In each leg of a walking toy, a link keeps the foot level. Both links swing on one rod that passes through the gearbox and stands out on either side. This is that rod.

Distances are from the gearbox's middle:

- Right case wall and boss: 5.6 to 8.8 mm, bore 3.05 mm. The rod must be held fast here, at a set depth, and is put in from the inside.
- Left case boss: 5.2 to 8.8 mm, bore 3.1 mm. It slides over the rod as the case is closed.
- Link eyes: from 13.4 to 27.5 mm on each side. The bore is 3.1 mm at the outer end and widens to 3.4 mm at the inner one, where a lead-in opens it to 4.3 mm. They swing about 8 degrees each way, 1.3 times a second, greased.
- The legs are slid on from the side. They must find the hip rod first, which ends at 31 mm.
- Load: 15 N from a link at 26 mm when a foot is pulled.

One per toy, 100,000 toys a year.

The rod is 58 mm long, so it ends at 29 mm: 1.5 mm beyond each link's eye, and 2 mm short of the hip rod, which a leg therefore finds first. Both ends have a 0.3 mm chamfer to lead the eyes on.

The eyes fix the diameter at 3 mm. Bending at the case face is 15 x 17.2 = 258 N mm, or 97 MPa on a modulus of 2.65 mm³. Strength isn't critical; the boron steel is hardened for wear under the swinging eyes.

A collar of 4.6 x 0.8 mm stops on the right boss and sets the depth. Next to it, a 3.1 mm knurl fills the 3.2 mm of the boss and bites in its 3.05 mm bore. The plain shank passes through that bore freely, so the press force builds only over the last 3 mm.

Collar and knurl are formed on the wire by heading and rolling, without cutting a bar down from 4.6 mm.

CAD program (FreeCAD, mm):

```python
"""Link rod."""

import FreeCAD as App
import Part
from FreeCAD import Vector

RIB = 1.2
THIRD_LEVELS = (-4.6, 0, 2)
ROD_D = 3
ROD_COLLAR = (4.6, 0.8)  # diameter and thickness: the rod is pressed in up to it
ROD_SEAT = 0.2 + ROD_COLLAR[1] - THIRD_LEVELS[0]
KNURL_D = ROD_D + 0.1
PIN_CHAMFER = 0.3
CASE_ROOM = 7.6
CASE_HALF = CASE_ROOM + RIB
LINK_ROD = 58


def pin_profile(d, length, *bands):
    """Radius and Z along a headed pin with chamfered ends. A band is a knurl, collar or head: (diameter, from, to)."""
    r, half = d / 2, length / 2
    points = [(0, -half), (r - PIN_CHAMFER, -half), (r, PIN_CHAMFER - half)]
    for band, z0, z1 in bands:
        step = [(r, z0)] if points[-1] != (r, z0) else []
        points = (points if step else points[:-1]) + step + [(band / 2, z0), (band / 2, z1), (r, z1)]
    if points[-1][1] > half:
        return [*points[:-1], (0, points[-1][1])]
    return [*points, (r, half - PIN_CHAMFER), (r - PIN_CHAMFER, half), (0, half)]


def pin(*sizes):
    points = [Vector(r, 0, z) for r, z in pin_profile(*sizes)]
    profile = Part.Face(Part.makePolygon(points + points[:1]))
    return profile.revolve(Vector(0, 0, 0), Vector(0, 0, 1), 360)


ROD_BANDS = [(KNURL_D, -CASE_HALF, -ROD_SEAT), (ROD_COLLAR[0], -ROD_SEAT, ROD_COLLAR[1] - ROD_SEAT)]

result = pin(ROD_D, LINK_ROD, *ROD_BANDS)
Part.show(result)
```
